Two camera hoods stand on the two posts of a mast, and each needs a seat to be screwed to. One pattern should fit the left and the right post, 80 a year.

From the hood's centre, with x outboard and y to the rear: the hood has four M4 threads at x ±48, y ±40, and the screws come up from below. The post, 25 mm square steel tube, ends under the seat at x -48, y 18.5. The camera's lead rises inside it and goes on into the hood through a 9 mm grommet hole. A 3 mm steel plate on the post's outer face reaches from y -9.5 to 46.5 and also supports the seat.

The hood weighs about 2.5 kg, and its outer edge is at x 84. Someone may press there with 100 N.

The seat is a flat plate, 132 by 102 and 3 thick, in S235 so that it can be welded to the post and its side plate. It is laser-cut and powder coated with the mast.

The size follows from the screws, with at least 8 mm from each hole's centre to the edge. The press on the hood's outer edge acts about 116 mm from the side plate. If only the 56 mm of width over that plate carried it, that would give 100 × 116 / (56 × 9 / 6) = 138 MPa, about 60% of yield, even if nothing supports the overhang.

The screw holes are 4.5 mm. The post lies inboard, which is to the left on one hood and to the right on the other. I therefore cut the 9 mm lead hole on both sides, at x ±48, y 18.5. One of them stays unused, and a single pattern fits both posts.

The part in FreeCAD (millimetres):

```python
"""Hood seat."""

import FreeCAD as App
import Part
from FreeCAD import Vector

CLEAR = {2: 2.4, 3: 3.4, 4: 4.5, 5: 5.5, 6: 6.6, 8: 9.0, 10: 11.0}
SHEET = 3
HOOD_SCREWS, HOOD_CABLE = [(x, y) for x in (-48, 48) for y in (-40, 40)], (-48, 18.5, 9)


def block(x0, y0, z0, x1, y1, z1, corner=0):
    box = Part.makeBox(x1 - x0, y1 - y0, z1 - z0, Vector(x0, y0, z0))
    if corner:
        upright = [e for e in box.Edges if e.BoundBox.ZLength > (z1 - z0) / 2]
        box = box.makeFillet(corner, upright)
    return box


def holes(d, depth, points, top=0):
    """Cutters for a hole of this diameter and depth at each point, down from the top."""
    return [Part.makeCylinder(d / 2, depth, Vector(x, y, top - depth)) for x, y in points]


def hood_holes(top, depth, cables):
    return holes(CLEAR[4], depth, HOOD_SCREWS, top) + holes(HOOD_CABLE[2], depth, cables, top)


part = block(-66, -48, -SHEET, 66, 54, 0, 6)
part = part.cut(hood_holes(0, SHEET, [(s * HOOD_CABLE[0], HOOD_CABLE[1]) for s in (-1, 1)]))

result = part
Part.show(result)
```
